- Links the middle pole's switch contact to the pair of spring leaves that grips its bus bar: 30 A continuous, 10 kA in a fault, below 2 A/mm².
- Datum: the contact's M5 screw, and the floor of the seat in the moulded base. The seat is 16.4 mm wide and 1 mm deep, and runs to the base's end, 37 mm behind the screw. An M4 screw passes through it at 25 mm.
- The leaves are centred straight behind the M5 screw, at 58 mm. They are 16 mm wide and lie flat against a vertical plane that runs fore and aft. Their 4.2 mm holes are 23 and 35 mm below the seat's floor.
- Behind the base, the other phases' copper starts 43.7 mm to the left and to the right. Keep 25 mm of air.
- It stays live with the switch off and the cover open.
- 2,000 a year.

The leaves sit straight behind the switch contact, yet a plain strip can't reach them. They need a leg whose plane runs fore and aft, and that leg can only fold down from copper beside it. So the strip steps to the right behind the base, passes the leg, and comes back to it.

The side step is 14 mm wide and ends 18 mm from the centre line, which leaves 25.7 mm of air to the next phase. At the strip's full 16 mm it would leave 23.7 mm, too little. A 2 mm gap separates the strip's end from the leg, so the bend forms freely.

It is laser cut from 1.5 mm copper, bent once and tinned. The thinnest place is beside a screw hole: (16 − 5.5) × 1.5 = 15.8 mm², or 1.9 A/mm². The leg reaches 43.5 mm below the seat, 8.5 mm past the lower hole.

Because it stays live, epoxy covers it between the arc chute and the leaves. The contact faces stay bare.

CAD program (FreeCAD, mm):

```python
"""Middle conductor."""

from math import sqrt
import FreeCAD as App
import Part
from FreeCAD import Vector

SHEET = 1.5
M5_HOLE = 5.5
RIVET4_HOLE = 4.2
STAB_Y, STAB_RIVET_ZS, STAB_ROOT = 362, (4, -8), -16.5  # the leaves' centre; heights of their holes and of the leg's end, from the back of the unit's box
LINER, BASE, BASE_Y, BASE_H = (204, 287, 1.5), (182, 272), 205, 25
SEAT = 1
BASE_TOP = SHEET + LINER[2] + BASE_H
COPPER = 1.5
STRAP = 16
JAW_Y = 304
CHUTE_Y = 283
CHUTE_SCREWS = (7, 46)


def bent(y, root, edge, t, r, width):
    """A strip up from the root and over to the edge, with this inside radius."""
    x = t / 2 + r  # centre of the bend, at z = -r

    def at(px, pz):
        return Vector(px, y - width / 2, pz)

    def bend(radius):
        k = radius / sqrt(2)
        return Part.Arc(at(x - radius, -r), at(x - k, k - r), at(x, radius - r)).toShape()

    profile = Part.Wire([
        Part.makeLine(at(t / 2, root), at(t / 2, -r)),
        bend(r),
        Part.makeLine(at(x, 0), at(edge, 0)),
        Part.makeLine(at(edge, 0), at(edge, t)),
        Part.makeLine(at(edge, t), at(x, t)),
        bend(r + t),
        Part.makeLine(at(-t / 2, -r), at(-t / 2, root)),
        Part.makeLine(at(-t / 2, root), at(t / 2, root)),
    ])
    return Part.Face(profile).extrude(Vector(0, width, 0))


def patch(x0, x1, y0, y1):
    """A copper plate from edge to edge."""
    return Part.makeBox(x1 - x0, y1 - y0, COPPER, Vector(x0, y0, 0))


def holes(d, axis, *places):
    """Cutters for through holes along the axis."""
    return [Part.makeCylinder(d / 2, STRAP, place - axis * (STRAP / 2), axis) for place in places]


y, z = STAB_Y - JAW_Y, SEAT - BASE_TOP
inner, edge = 4, 18

bar = patch(-STRAP / 2, STRAP / 2, -6.5, y - STRAP / 2 - 2).multiFuse([
    patch(inner, edge, BASE_Y + BASE[1] / 2 - JAW_Y, y),
    bent(y, z + STAB_ROOT, edge, COPPER, COPPER, STRAP),
]).removeSplitter()
bar = bar.cut(
    holes(M5_HOLE, Vector(0, 0, 1), Vector(0, 0, 0), Vector(0, CHUTE_Y + CHUTE_SCREWS[1] - JAW_Y, 0))
    + holes(RIVET4_HOLE, Vector(1, 0, 0), *[Vector(0, y, z + h) for h in STAB_RIVET_ZS])
)

result = bar
Part.show(result)
```
